In each arm section of a balanced bench lamp, one end of the extension spring hooks on this part. It crosses a steel U-shaped bar that is 17.2 mm wide outside, with walls 0.91 mm thick; the holes in the walls can be made to suit. The spring's loop is of 2.9 mm wire, 8.8 mm wide inside, and pulls with up to 326 N midway between the walls. A channel 18.6 mm wide inside slides past the bar, so only 0.7 mm is free beyond each wall. In one section the part has to be pushed in from the side, through the loop of a spring that is already stretched. It must never work loose. The yearly need is 40,000.

A plain round pin is the simplest shape that slips in sideways through a wall, a stretched loop and the other wall. I make it 5 mm thick, which passes easily through the 8.8 mm loop.

With 326 N in the middle of a 16.3 mm span, the bending moment is 1,330 N mm and the stress 1,330 / 12.3 = 108 MPa. Soft cold-heading steel, C10C, carries that, and it is also soft enough to upset.

A screw or a clip would not fit in 0.7 mm. So both ends are staked after assembly into flat heads, 5.8 mm across and 0.3 mm high, which leave 0.4 mm to the channel. The pin measures 17.2 mm between its heads, the width of the bar. The blanks are cut and squared on a header, tumbled and zinc plated.

The model, in OpenSCAD:

```openscad
// Anchor pin.

$fn = 96;

GAP = 22; // the bar's width follows from the arm's joints: 22 mm between two steel plates, less a nylon washer and a steel collar on each side
FRICTION_T = 0.8;
COLLAR_T = 1.6;
CHANNEL_W = GAP - 2 * FRICTION_T;
BAR_W = CHANNEL_W - 2 * COLLAR_T;
ANCHOR_D = 5;
STAKE_D = 5.8;
STAKE_T = 0.3;
staked = true;
eps = 0.01;

module pin() {
    cylinder(
        h = staked ? BAR_W + 2 * eps : BAR_W + 2 * STAKE_T * pow(STAKE_D / ANCHOR_D, 2),
        d = ANCHOR_D,
        center = true
    );
    if (staked)
        for (s = [1, -1])
            translate([0, 0, s * (BAR_W + STAKE_T) / 2])
                cylinder(h = STAKE_T, d = STAKE_D, center = true);
}

pin();
```
